A welding hose runs along a robot's arm and must slide freely as the elbow bends. We need the base of its guide. It sits on a painted tube, 88.9 mm in diameter, that may not be drilled; a steel band 12 mm wide and 0.7 thick is to hold it there.

The hose is 20 mm thick and its axis runs parallel to the tube, 68.5 mm from the tube's axis. A removable lid closes the guide in the plane through the hose's axis. The lid covers 54 mm across and 50 along, and has four holes for M4 screws at 41 × 37 mm. It is opened often.

A 5 mm earthing cable goes through as well, 15 mm below the lid's plane and 11 mm to one side. Forces are small, some 20 N from the hose's weight and stiffness. Spatter lands on it. 500 are needed each year.

This is a light box with a curved foot, so it is moulded in PC-ABS with 3 mm walls, 2.1 mm where the ends slope, open toward the lid.

The floor follows the 88.9 mm tube. The band runs over that floor inside the box and leaves by a 12.6 mm wide window in each side wall, so it presses the foot onto the tube without a hole in the arm. At its lowest edges, on the tube's sides, the box is only 18 mm long; it widens to 50 mm at the lid.

Both end walls have half of a 25 mm way, 5 mm more than the hose, so the hose can slide and turn. Its mouths flare, so that the hose can leave at an angle. The flare runs through the whole wall, which alone would leave a sharp edge of about 68° on the inner side, where the hose rubs. That edge is therefore rounded to a radius of 1 mm. Flare and rounding widen the way in the walls to nearly 27 mm at its narrowest. Below, a 6 mm hole through both end walls guides the earthing cable. A 5 mm hole would have no play round the 5 mm cable, which would jam in it.

Threads in plastic would wear with frequent opening. Four bosses therefore take M4 metal inserts.

CAD program (build123d, mm):

```python
"""Upper arm saddle."""

from build123d import *

UPPER_TUBE_D = 88.9
HOSE_WAY = 25
HOSE_EDGE = 1  # radius of the edges on which the hose rubs
BONDING_WAY = 6  # for a cable of 5
EYE = (-15, -11)
HOLDER_LENGTH = 50
HOLDER_W = 54
HOLDER_RISE = 24
HOLDER_WALL = 3
HOLDER_SCREWS = (41, 37)
BAND_W = 12
DOWN = (Align.CENTER, Align.CENTER, Align.MAX)
CUT = Mode.SUBTRACT


def facing(at, way):
    return Plane(at, z_dir=way).location


def chamfered(corners):
    """An outline from corners (r, z), or (r, z, chamfer)."""
    points = []
    for k, corner in enumerate(corners):
        here = Vector(corner[:2])
        if len(corner) == 2:
            points.append(here)
        else:
            points += [here + (Vector(other[:2]) - here).normalized() * corner[2] for other in (corners[k - 1], corners[(k + 1) % len(corners)])]
    return [(p.X, p.Y) for p in points]


def turn(corners, at=Location(), mode=Mode.ADD):
    """Revolves a half section about the z of a place."""
    with BuildSketch(Plane(at * Plane.XZ.location)) as half:
        Polygon(*chamfered(corners), align=None)
    return revolve(half.sketch, at.z_axis, mode=mode)


def drill(places, dia, depth):
    with Locations(*places):
        Cylinder(dia / 2, depth, align=DOWN, mode=CUT)


def holder_screws(x):
    return [facing((x, y * HOLDER_SCREWS[0] / 2, z * HOLDER_SCREWS[1] / 2), (1, 0, 0)) for z in (-1, 1) for y in (-1, 1)]


def saddle_form(tube_d, inset=0):
    """A hose saddle's outside, or with its wall as inset its room; z runs along the tube, and the hose lies toward +x."""
    r, wide, long = tube_d / 2, HOLDER_W / 2 - inset, HOLDER_LENGTH / 2 - inset
    top, tip = r + HOLDER_RISE, (r ** 2 - (HOLDER_W / 2 - 3) ** 2) ** 0.5
    with BuildPart() as form:
        with BuildSketch():
            Polygon((tip, 0.8 - wide), (top, -wide), (top, wide), (tip, wide - 0.8), align=None)
            Circle(r + inset, mode=CUT)
        extrude(amount=HOLDER_LENGTH, both=True)
        with BuildSketch(Plane.XZ):
            side = [(tip, BAND_W / 2 + 3 - inset), (top - 16, long - 0.4), (top, long)]
            Polygon(*[(x, -z) for x, z in side], *reversed(side), align=None)
        extrude(amount=r, both=True, mode=Mode.INTERSECT)
    return form.part


def hose_way():
    """The bore of a hose holder, with flared mouths."""
    r, end = HOSE_WAY / 2, HOLDER_LENGTH / 2 + 1
    with BuildPart() as bore:
        turn([(0, -end), (r + 2, -end), (r, 5 - end), (r, end - 5), (r + 2, end), (0, end)])
    return bore.part


def saddle_room(tube_d):
    top = tube_d / 2 + HOLDER_RISE
    with BuildPart() as room:
        add(saddle_form(tube_d, HOLDER_WALL))
        for place in holder_screws(top):  # bosses for the inserts
            turn([(2.5, 0), (4.5, 0), (4.9, -30), (2.22, -30)], place, CUT)
        add(Pos(X=top) * hose_way())
        add(saddle_form(tube_d), mode=Mode.INTERSECT)
    return room.part


def band_window(tube_d, side):
    floor = tube_d / 2 + HOLDER_WALL
    with BuildPart() as window:
        with Locations((0, side * (HOLDER_W - HOLDER_WALL - 2), 0)):
            Box(floor - 3, HOLDER_W, BAND_W + 0.6, align=(Align.MIN, Align.CENTER, Align.CENTER))
        Cylinder(floor, 2 * BAND_W, mode=CUT)
    return window.part


def saddle_eye(tube_d):
    return Pos(tube_d / 2 + HOLDER_RISE + EYE[0], EYE[1], HOLDER_LENGTH / 2)


def rubbed_edges(edges, tube_d):
    """The inner edges of the end walls round the hose: no others have their middle so near its axis."""
    top = tube_d / 2 + HOLDER_RISE
    return [edge for edge in edges if Vector((edge @ 0.5).X - top, (edge @ 0.5).Y, 0).length < HOSE_WAY / 2 + 0.5]


tube_d = UPPER_TUBE_D

with BuildPart() as saddle:
    add(saddle_form(tube_d))
    add([saddle_room(tube_d), band_window(tube_d, 1), band_window(tube_d, -1)], mode=CUT)
    fillet(rubbed_edges(saddle.edges(), tube_d), HOSE_EDGE)
    drill([saddle_eye(tube_d)], BONDING_WAY, HOLDER_LENGTH)

result = saddle.part
```
